- Carries nitrogen through the soil chamber of a sampling head, from a union behind its lid to a channel in its floor.
- Datum: the floor's inner face. The floor is 5 mm thick and has a 6 mm hole.
- The lid's inner face is 37 mm above it. The lid is 2.5 mm thick there, with a 6.3 mm hole.
- Compression union for 6 mm tube: its socket ends 55 mm above the floor.
- No glue or sealing compound: they would taint the sample.
- The lid comes off for service, and the pipe should stay in the floor.
- Some 8 bar while gas flows; stones strike the pipe inside the chamber.
- A single piece a year.

With no compound allowed, the pipe is pressed into the floor: its lower end is 6.02 mm for a 6 mm hole, and 5 mm long, the floor's full thickness.

A press fit alone could work loose, so the part inside the chamber is 8 mm across, with a collar at its upper end. Its lower shoulder sits on the floor and the collar stops 0.1 mm under the lid. The closed lid keeps the pipe in, but has to lift off without it. Once the union is first tightened, the ferrule is crimped on the pipe and holds the nut there, 13.9 mm over its corners; neither passes a 6.3 mm hole, and the lid would drag the pipe out of the floor. So the lid's designer is asked to open its hole to 14.5 mm, which the nut passes with 0.6 mm of play. A plain 8 mm shoulder would slip through that hole too, so the collar is 18 mm across, which leaves 1.75 mm under the lid all round, and 2 mm thick. The thicker part also has a 2 mm wall where stones strike.

Above that the pipe is 6 mm again, passes the lid's hole with 0.3 mm of play as it is now, 8.5 mm once it is opened, and fills the union's socket. The bore is 4 mm throughout, as in 6 x 1 mm tube. The whole is 60 mm long.

It is stainless, so the union's ferrule can grip it, and turned from bar, one end in each chucking, and drilled through.

CAD program (build123d, mm):

```python
"""Standpipe. z points from the lid to the floor, whose inner face is at z = 48; the lid's is at z = 11."""

import math
from build123d import *

HEAD_X = 68
EDGE = 0.3
GLUE_PLAY = 0.1
PRESS = 0.02
LINE = 6
LINE_BORE = 4
UNION = 12
ELBOW_UNION_L = 17
HEAD_LINE_X = (4, 56)
STANDPIPE = 8
COLLAR = 18  # wider than the 14.5 mm hole that the lid needs to let the union's nut through
COLLAR_H = 2
PLATE_H = 11
PLENUM_Z = 53
PLENUM_ROOF = 5


def outline(corners, plane=Plane.XY):
    """A sketch through corners (u, v). A third number rounds the corner to that radius; a negative one chamfers it."""
    points, runs = [Vector(*c[:2]) for c in corners], []
    for k, (p, corner) in enumerate(zip(points, corners)):
        a, b = (points[k - 1] - p).normalized(), (points[(k + 1) % len(points)] - p).normalized()
        r, half = corner[2] if len(corner) > 2 else 0, math.radians(a.get_angle(b)) / 2
        if r > 0:
            runs.append([p + a * (r / math.tan(half)), p + (a + b).normalized() * (r / math.sin(half) - r), p + b * (r / math.tan(half))])
        else:
            runs.append([p - a * r, p - b * r] if r else [p])
    edges = []
    for run, after in zip(runs, runs[1:] + runs[:1]):
        if len(run) > 1:
            edges.append(Edge.make_three_point_arc(*run) if len(run) == 3 else Edge.make_line(*run))
        if (run[-1] - after[0]).length > 1e-6:
            edges.append(Edge.make_line(run[-1], after[0]))
    return plane * Face(Wire(edges))


def section(*corners, edge=EDGE):
    """Half the section of a round piece through corners (diameter, z), its square outside corners broken."""
    points = [(d / 2, z, *rest) for d, z, *rest in corners]
    around = list(zip(points[-1:] + points[:-1], points, points[1:] + points[:1]))
    sense = sum(p[0] * b[1] - b[0] * p[1] for _, p, b in around)
    broken = []
    for a, p, b in around:
        u, v = (p[0] - a[0], p[1] - a[1]), (b[0] - p[0], b[1] - p[1])
        square = abs(u[0] * v[0] + u[1] * v[1]) < 1e-6 and (u[0] * v[1] - u[1] * v[0]) * sense > 0
        broken.append((*p, -edge) if len(p) == 2 and p[0] and square else p)
    return outline(broken, Plane.XZ)


top, plate, roof = HEAD_LINE_X[1] + ELBOW_UNION_L - UNION - HEAD_X, PLATE_H + GLUE_PLAY, PLENUM_Z - PLENUM_ROOF
with BuildPart() as pipe:  # pressed into the floor, and kept there by the lid
    revolve(section((LINE_BORE, top, 0), (LINE, top), (LINE, plate), (COLLAR, plate), (COLLAR, plate + COLLAR_H), (STANDPIPE, plate + COLLAR_H), (STANDPIPE, roof), (LINE + PRESS, roof), (LINE + PRESS, PLENUM_Z), (LINE_BORE, PLENUM_Z, 0)), Axis.Z)

result = pipe.part
```
